If a robot's control fails, this part ends the turn of its base: a 28 mm wide aluminium lug swings into it from either side. Heights are from the floor of its socket in an iron pedestal. The socket is 20 mm across and 40 deep. Above it a well, 24 mm radially by 48 along the lug's path, runs up to 57. A 9 mm cross hole for an M8 screw enters the socket radially at 12. The lug sweeps above 63, and a rotating brim passes at 110. The turret's skirt passes 19 mm inward of the socket's axis, and a pad at the lug's root 16 mm inward; the lug itself ends 1 mm short of that axis. Rubber buffers, 30 by 36 by 10 mm, must sit on both flanks, with their backs 10 mm from the axis and their centres at 85. At full speed the arm and its load bring 366 J, the motor not counted, and the lug may see at most 30 kN. The part may be spent in such a blow. The maker needs 600 a year.

A rigid block would break the lug, so this one yields. Its shank is 19.88 mm across, left soft, and stands free for 27 mm between the socket and the head. The plastic modulus is 19.88³ / 6 = 1,310 mm³. At about 530 MPa it bends at 0.69 kN m. Even if the lug bears on the head's lower edge, 27 mm above the socket, the force stays near 26 kN. On a plain round shank the lug could bear lower still: its own lower edge is at 63, and as the head tips away and the buffer is crushed, that edge would reach the shank 23 mm above the socket. The force would then be 0.694 / 0.023 = 30.2 kN, over the lug's 30. So the shank has two flats facing the lug's path, 14 mm across, from 60 up to the head, and only the head is struck. At 30° the head's lower edge has gone 27 × sin 30° − 10 × cos 30° = 4.8 mm past the socket's axis, and the flat at the lug's edge (23 × sin 30° − 7) / cos 30° = 5.2 mm, so the lug meets the head first even with no rubber left. The round shank below the flats rises to √(20² + 9.94²) = 22.3 mm above the socket at most, under the lug's 23. The flats leave 0.45 kN m there. The most is asked of them at the start, when the lug presses on the whole buffer, 45 mm above the socket and 25 above the flats' foot: 0.694 × 25 / 45 = 0.39 kN m. A bend of 30° takes 0.69 × 0.52 = 0.36 kJ, about what the arm and its load bring; the motor's share has to be tested.

S355 has the stretch for this. The shank is turned on a sawn blank, and the head is milled to 30 by 20 by 36 mm, to back the buffers fully. The flats are milled under it with a 7 mm cutter. Two M5 threads pass through it, 4 mm outward of the axis, away from the lug. An M8 thread across the shank's foot takes the retaining screw, so a bent block can be replaced once the turret has been lifted off.

The model, in CadQuery:

```python
"""Stop block. Its soft shank stands free between socket and head. An overrun at full speed bends it by some 30 degrees, at up to 26 kN, as two flats under the head keep the lug off the shank; it is then renewed."""

import cadquery as cq

EDGE_BREAK = 0.4  # on turned corners
STOP_HEAD = (30, 20, 2.5)
STOP_TOP = 246
STOP_BUFFER = (30, 36, 2)
WIDE_PLAY = 0.12
STOP_PIN, STOP_MOUTH, STOP_SOCKET = 20, 183, 40  # the socket's bore, the height of its mouth and its depth; this height and STOP_TOP are from the pedestal's foot, but the part is built from z = 0 on the socket's floor

STOP_LENGTH = STOP_TOP - (STOP_MOUTH - STOP_SOCKET)
STOP_SHANK = (STOP_PIN - WIDE_PLAY, 0, STOP_LENGTH - STOP_BUFFER[1])
STOP_NECK = (14, 60)  # across the shank's two flats, and the height of their foot, which stays under the lug's lower edge as the shank bends

flat_depth = (STOP_PIN - STOP_NECK[0]) / 2
flat_y = (STOP_PIN + STOP_NECK[0]) / 4
STOP_FLATS = (
    cq.Workplane("XY", origin=(0, 0, STOP_NECK[1]))
    .pushPoints([(0, -flat_y), (0, flat_y)])
    .rect(STOP_PIN, flat_depth)
    .extrude(STOP_SHANK[2] - STOP_NECK[1])
)

STOP_TAP = (
    cq.Workplane("YZ", origin=(0, 0, 12))
    .circle(8 / 2)
    .extrude(STOP_PIN / 2, both=True)
)

BUFFER_TAPS = (
    cq.Workplane("XZ", origin=(0, 0, STOP_LENGTH - STOP_BUFFER[1] / 2))
    .pushPoints([(-4, -9), (-4, 9)])
    .circle(5 / 2)
    .extrude(STOP_HEAD[1] / 2, both=True)
)

shank = (
    cq.Workplane("XY")
    .circle(STOP_SHANK[0] / 2)
    .extrude(STOP_SHANK[2])
    .faces("<Z")
    .chamfer(EDGE_BREAK)
    .cut(STOP_FLATS)
)

head = (
    cq.Workplane("XY", origin=(0, 0, STOP_SHANK[2]))
    .rect(STOP_HEAD[0], STOP_HEAD[1])
    .extrude(STOP_BUFFER[1])
    .edges("|Z")
    .fillet(STOP_HEAD[2])
)

result = shank.union(head).cut(STOP_TAP).cut(BUFFER_TAPS)
```
